The weapon has a slip clutch in its hub, and this is its small gear. Four of them sit on friction pins. Normally they stand still against the hub; when a hit stops the weapon they turn at up to 1,890 rpm for a moment.

Datum: the gear's axis and its mid-plane. The mate has 24 teeth of module 1, 20° pressure angle, in acetal, with a face 3.8 mm wide on the same mid-plane. Its axis is 16 mm away, and one of its gaps faces the line of centres. The pin's end is a cross, 4.78 mm across with 1.84 mm arms, one arm along that line. It enters 7.9 mm.

Height available is 4.0 mm either side of the mid-plane. Torque is 9 N mm, when the pin slips. No grease. The yearly number is 20,000.

Sixteen millimetres to a 24-tooth wheel of module 1 leaves 8 teeth. The root circle is then only 5.6 mm, while the cross hole reaches 4.82 mm, so barely 0.4 mm would remain over its tips. I put a tooth over each of the four tips. That also sets a tooth on the line of centres, where the mate has its gap.

The teeth are 5.8 mm wide against the mate's 3.8 mm, which stiffens the thin body along most of its length. Only the last millimetre at each end is a plain hub, with about 0.3 mm over the tips. That is the weak spot. The load is small: 9 N mm at a 4 mm radius is 2.3 N on a tooth.

PA6 runs dry against the acetal wheel better than acetal on acetal. The mould parts at half width, with a pin gate on the hub.

The part in build123d (millimetres):

```python
"""Gear 8."""

import math
from functools import cache
from build123d import *

PITCH = 8.0
BEAM_H = 7.8
HOLE, RECESS, RECESS_DEEP = 4.9, 6.2, 0.8  # round hole, and the recess at each of its mouths
CROSS = 4.82
CROSS_ARM = 1.86
CROSS_GRIP = 4.7  # across the one pair of a cross hole's tips that grips
SEAT = (PITCH - BEAM_H) / 2 + RECESS_DEEP  # from a grid plane to the floor of a recess
DRAFT = 0.6
SLOPE = math.tan(math.radians(DRAFT))
PRESSURE, ADDENDUM, DEDENDUM, THINNING = 20, 0.85, 1.2, 0.14  # the last three in modules
GEAR_FACE, GEAR_HUB = 3.8, 6.8
Z = Vector(0, 0, 1)
ALONG = {"x": (0, 90, 0), "y": (-90, 0, 0), "z": (0, 0, 0)}  # turns a feature's own Z onto that axis


def polar(r, angle):
    return r * math.cos(math.radians(angle)), r * math.sin(math.radians(angle))


def row(pattern, start=(0, 0), step=(1, 0)):
    return [("round" if sign in "o-" else "cross", ((start[0] + n * step[0]) * PITCH, (start[1] + n * step[1]) * PITCH, 0), "z" if sign in "o+" else "y")
            for n, sign in enumerate(pattern) if sign != " "]


def turned(points):
    with BuildPart() as solid:
        with BuildSketch(Plane.XZ):
            Polygon(*points, align=None)
        revolve(axis=Axis.Z)
    return solid.part


def both_ends(half):
    """A profile (r, z) and its mirror image below z = 0."""
    return half + [(r, -z) for r, z in reversed(half) if z]


@cache
def round_hole(high=BEAM_H):
    floor, mouth = high / 2 * PITCH / BEAM_H - SEAT, high / 2 + 0.02
    return turned(both_ends([(HOLE / 2, 0), (HOLE / 2 + floor * SLOPE, floor), (RECESS / 2 - 0.02, floor), (RECESS / 2, mouth), (0, mouth)]))


@cache
def cross(d, arm):
    with BuildSketch() as section:
        Rectangle(d + 1, arm)
        Rectangle(arm, d + 1)
        Circle(d / 2, mode=Mode.INTERSECT)
    return section.sketch


@cache
def cross_seat(wider=0):
    """The section of a cross hole. Its flanks carry the torque; only the tips on y grip, so that the hub springs oval over the axle."""
    with BuildSketch() as section:
        Circle((CROSS + wider) / 2)
        Rectangle(PITCH, CROSS_ARM + wider, mode=Mode.INTERSECT)
        add(cross(CROSS_GRIP + wider, CROSS_ARM + wider))
    return section.sketch


@cache
def cross_hole(high=BEAM_H):
    """Opens from its waist to both mouths."""
    half = high / 2 + 0.02
    with BuildPart() as tool:
        extrude(Plane.XY.offset(half) * cross_seat(2 * half * SLOPE), half, dir=-Z, taper=DRAFT)
        mirror(about=Plane.XY)
    return tool.part


def drill(holes, high=BEAM_H):
    for kind, tool in (("round", round_hole(high)), ("cross", cross_hole(high))):
        if places := [Location(at, ALONG[axis]) for k, at, axis in holes if k == kind]:
            with Locations(*places):
                add(tool, mode=Mode.SUBTRACT)


def flank(module, teeth, thinning=THINNING, addendum=ADDENDUM, dedendum=DEDENDUM):
    """(radius, half the tooth's angle) at the root, and at three points of the involute."""
    pitch = module * teeth / 2
    base, root, tip = pitch * math.cos(math.radians(PRESSURE)), pitch - dedendum * module, pitch + addendum * module
    involute = lambda r: math.sqrt((r / base) ** 2 - 1) - math.acos(base / r)
    half = lambda r: math.degrees((math.pi / 2 - thinning) / teeth + involute(pitch) - involute(r))
    low = max(base, root + 0.1 * module)
    return [(root, half(low))] + [(r, half(r)) for r in (low, (low + tip) / 2, tip)]


@cache
def toothed(module, teeth, *shape):
    """The outline of a spur gear, a tooth on +x."""
    side = flank(module, teeth, *shape)
    rise, fall = ([polar(r, way * half) for r, half in side] for way in (-1, 1))
    with BuildLine() as tooth:
        Line(*rise[:2])
        ThreePointArc(*rise[1:])
        Line(rise[3], fall[3])
        ThreePointArc(*fall[:0:-1])
        Polyline(fall[1], fall[0], polar(side[0][0], 360 / teeth - side[0][1]))
    return Face(Wire([edge.rotate(Axis.Z, n * 360 / teeth) for n in range(teeth) for edge in tooth.edges()]))


teeth = 8

with BuildPart() as wheel:
    extrude(toothed(1, teeth), GEAR_FACE / 2, both=True)
    with BuildSketch():
        Circle(GEAR_HUB / 2 if teeth > 8 else flank(1, teeth)[0][0] - 0.05)
    extrude(amount=BEAM_H / 2, both=True, taper=DRAFT)
    if teeth == 8:
        extrude(toothed(1, teeth), BEAM_H / 2 - 1, both=True)
    if teeth >= 16:
        with BuildSketch():
            Circle(teeth / 2 - DEDENDUM - 1.4)
            Circle(GEAR_HUB / 2 + 0.3, mode=Mode.SUBTRACT)
            Rectangle(teeth, 1.6, mode=Mode.SUBTRACT)
            Rectangle(1.6, teeth, mode=Mode.SUBTRACT)
        extrude(amount=GEAR_FACE, both=True, mode=Mode.SUBTRACT)
    drill(row("+"))

result = wheel.part
```
